Each of these blocks holds one dry polymer liner of a hand-set slide and ties it to the slide plate. Take the axis of the liner as the datum.

- Liner: 24 mm outside, 45 mm long, open towards the rear with a 14 mm mouth. The rail's 10 mm neck passes through the mouth. The liner springs into its bore, and a pip on it keeps it there.
- Slide plate: its flat face lies 25 mm in front. Two M6 screws come through it, 16 mm above and below the axis.
- The rail's base lies 27 mm behind, with screw heads 3.3 mm high on it.
- The next housing sits 47.5 mm along the axis, centre to centre. Another block begins 23 mm from the axis, above or below.
- Load: 400 N, pulling the slide plate away from the rail.
- Rinsed with water.
- 240 a year.

The pull tries to drag the liner out through its own mouth, so the block must grip well past the middle. It is 45 mm long, 37 mm deep and 44 mm high, and reaches 12 mm behind the axis. A 14 mm slot matches the liner's mouth, and the lips beside it are 2.2 mm thick at their tips.

Each lip takes 200 N of the pull. The round liner also wedges the lips apart: its push runs through the axis, 17 mm from the middle of the 10 mm side wall, and bends that wall by about 200 × 17 = 3400 N mm. A wall 45 mm long has 750 mm³, so that is 4.5 MPa.

The length leaves 2.5 mm to the next housing, and the height leaves 1 mm to the block beside it. At the rear 15 mm stays free to the rail's base.

The blocks are sawn from 6061-T6 and milled. The M6 threads are 13 mm deep and pass beside the bore.

In a plain bore only friction would keep the liner from creeping out along the rail. So a 4 mm hole for the liner's pip runs through the 13 mm of wall opposite the mouth, at the middle of the length. It is drilled from the front, like the M6 threads. The brief gives neither the pip's diameter nor its place, so both are assumed here; the figures of the liner's maker must replace them before the blocks are drilled.

The part in CadQuery (millimetres):

```python
"""Bearing housing."""

import cadquery as cq

PITCH = {3: 0.5, 4: 0.7, 5: 0.8, 6: 1, 8: 1.25, 10: 1.5, 12: 1.75, 16: 2}
LEAD_IN = 0.5
SLIDE_BACK = -25
HOUSING = (45, 37, 44)
HOUSING_BOLT_Z = 16
LINER_D = 24
LINER_GAP = 14
LINER_PIP_D = 4  # assumed, like its place at mid-length; the liner's maker gives both


def tap(body, spots, m, depth):
    """Blind tapped holes; the core runs three pitches deeper."""
    return (
        body.pushPoints(spots)
        .hole(m, depth)
        .pushPoints(spots)
        .hole(round(m - PITCH[m], 1), depth + 3 * PITCH[m])
    )


HOUSING_BOLTS = [(0, -HOUSING_BOLT_Z), (0, HOUSING_BOLT_Z)]

length, d, h = HOUSING
housing = (
    cq.Workplane("XY", origin=(0, SLIDE_BACK, 0))
    .box(length, d, h, centered=(True, False, True))
    .edges("|X")
    .fillet(2)
)

# bored seat with its lead-in
housing = housing.copyWorkplane(cq.Workplane("YZ", origin=(length / 2, 0, 0))).cskHole(
    LINER_D, LINER_D + 2 * LEAD_IN, 90
)
housing = housing.cut(
    cq.Workplane("XY").box(length, d, LINER_GAP, centered=(True, False, True))
)

housing = housing.copyWorkplane(cq.Workplane("XZ", origin=(0, SLIDE_BACK, 0)))
housing = tap(housing, HOUSING_BOLTS, 6, 13)
housing = housing.pushPoints([(0, 0)]).hole(LINER_PIP_D, -SLIDE_BACK)  # into the bore; the liner's pip snaps into it

result = housing
```
